- The fixed vertical axle round which an outdoor tracker's housing turns.
- Heights run from its lower face.
- At 0: a flange with a spigot 19.95 across and 3 high, four M6 screws from below and a 5 mm dowel, all at radius 17.5. The screws are evenly spaced, and the dowel stands on the key's side, midway between two of them.
- 2.5 to 9.5: a lip seal for a 50 mm shaft.
- 12 to 28 and 70 to 86: angular-contact bearings of 45 mm bore, with a spacer between.
- 86 to 111.6: a loose spacer, bore 48.5.
- 111.6 to 147: a belt wheel, bore 40, with a key 12 wide and 28 long.
- 147 to 155: a lock nut M35 x 1.5 that clamps the whole stack.
- All these pieces but the flange and seal go on from above.
- Load: 54 N m of tilt, 37 N m of torque.
- The lower end is exposed to damp. 400 a year.

All but the flange and seal go on from above, so the diameters fall upward: 50, 45, 40, then M35. The step from 50 to 45 mm at height 12 is the shoulder against which the nut clamps the stack.

It is turned from 303 stainless bar, because rust on the exposed seal land would cut the lip.

- The bearing seats are 45.01 mm, a light press, so the inner rings can't creep.
- An 18 mm bore runs through and takes out 0.3 kg. With it, 54 N m gives about 6 MPa at the lower bearing.
- The bore opens to 20 mm for the lowest 5 mm, to take the flange's spigot.
- The keyseat is 5 mm deep. 37 N m at 20 mm radius is 1,850 N; on 16 × 4 mm of straight flank that is 29 MPa.
- The thread's relief ends just below the nut.
- Four M6 holes, 14 mm deep, and a reamed dowel hole enter the lower face.

The model, in CadQuery:

```python
"""Column. Z points up; the lower face, from which the brief counts heights, lies at Z = 221."""

import math
import cadquery as cq

RELIEF = 3.15
BASE_TOP = 221
AZ_BORE = 45
AZ_LOW = 233
COLUMN_FIT = 0.01
SEAL_LAND, COLUMN_BORE, COLUMN_TOP, COLUMN_SCREW_R, WHEEL_SEAT, NUT_M = 50, 20, 378, 17.5, 40, 35
STOP_Z = 323
STOP_T = 6
STOP_PLAY = 0.6
AZ_PLATE_Z = 428
OUT_DEPTH = 61
AZ_WHEEL_TOP = AZ_PLATE_Z - OUT_DEPTH
PITCH = {3: 0.5, 4: 0.7, 5: 0.8, 6: 1, 8: 1.25, 10: 1.5, 12: 1.75}
KEYS = {12: (4, 4, 2.5, 1.8), 25: (8, 7, 4, 3.3), 40: (12, 8, 5, 3.3)}  # DIN 6885 by shaft: width, height, depth in the shaft and in the hub
LIGHT_PRESS = 0.02
EDGE = 0.5  # lead-in on each free edge


def drilled(wide, full, d, depth):
    """A hole's tool, upwards from the lower face: diameter wide to the depth full, then the drill d to its depth and point."""
    point = d / 2 / math.tan(math.radians(59))
    return (
        cq.Workplane("XZ", origin=(0, 0, BASE_TOP))
        .polyline([
            (0, -0.01),
            (wide / 2, -0.01),
            (wide / 2, full),
            (d / 2, full),
            (d / 2, depth),
            (0, depth + point),
        ])
        .close()
        .revolve(360, (0, 0, 0), (0, 1, 0))
    )


def tapped(m, depth):
    pitch = PITCH[m]
    return drilled(m, depth, round(m - pitch + 0.001, 1), depth + 3 * pitch)


def reamed(d, depth, spare=1):
    return drilled(d, depth, round(d - 0.2, 1), depth + spare)


HUB_Z = STOP_Z + STOP_T + STOP_PLAY  # underside of the belt wheel's hub, 3 mm below the start of its 40 mm bore
NUT_ROOT, NUT_RELIEF_Z, COLUMN_DRILL = NUT_M - 2.3, AZ_WHEEL_TOP - 2.5, 18

land_r = SEAL_LAND / 2
bearing_r = (AZ_BORE + COLUMN_FIT) / 2
wheel_r = (WHEEL_SEAT - 0.07) / 2
bore_r = COLUMN_BORE / 2
drill_r = COLUMN_DRILL / 2

outside = [
    (land_r - EDGE, BASE_TOP),
    (land_r, BASE_TOP + EDGE),
    (land_r, AZ_LOW - EDGE),
    (land_r - EDGE, AZ_LOW),
    (bearing_r, AZ_LOW),
    (bearing_r, HUB_Z - 0.5 - EDGE),
    (bearing_r - EDGE, HUB_Z - 0.5),
    (wheel_r, HUB_Z - 0.5),
    (wheel_r, NUT_RELIEF_Z - EDGE),
    (wheel_r - EDGE, NUT_RELIEF_Z),
    (NUT_ROOT / 2, NUT_RELIEF_Z),
    (NUT_ROOT / 2, NUT_RELIEF_Z + RELIEF),
    (NUT_M / 2, NUT_RELIEF_Z + RELIEF),
    (NUT_M / 2, COLUMN_TOP - 1),
    (NUT_M / 2 - 1, COLUMN_TOP),
]
inside = [
    (bore_r + EDGE, BASE_TOP),
    (bore_r, BASE_TOP + EDGE),
    (bore_r, BASE_TOP + 5),
    (drill_r + EDGE, BASE_TOP + 5),
    (drill_r, BASE_TOP + 5 + EDGE),
    (drill_r, COLUMN_TOP - EDGE),
    (drill_r + EDGE, COLUMN_TOP),
]

column = (
    cq.Workplane("XZ")
    .polyline(outside + inside[::-1])
    .close()
    .revolve(360, (0, 0, 0), (0, 1, 0))
)

# The wheel's keyseat, facing +X
key_width, _, key_deep, _ = KEYS[WHEEL_SEAT]
keyseat = (
    cq.Workplane("YZ", origin=(WHEEL_SEAT / 2 - key_deep, 0, HUB_Z + 17.5))
    .slot2D(28, key_width, 90)
    .extrude(10)
)
column = column.cut(keyseat)

# Four screws and a dowel in the lower face
screw = tapped(6, 14).translate((COLUMN_SCREW_R, 0, 0))
for k in range(4):
    column = column.cut(screw.rotate((0, 0, 0), (0, 0, 1), 45 + 90 * k))
column = column.cut(reamed(5 - LIGHT_PRESS, 8).translate((COLUMN_SCREW_R, 0, 0)))

result = column
```
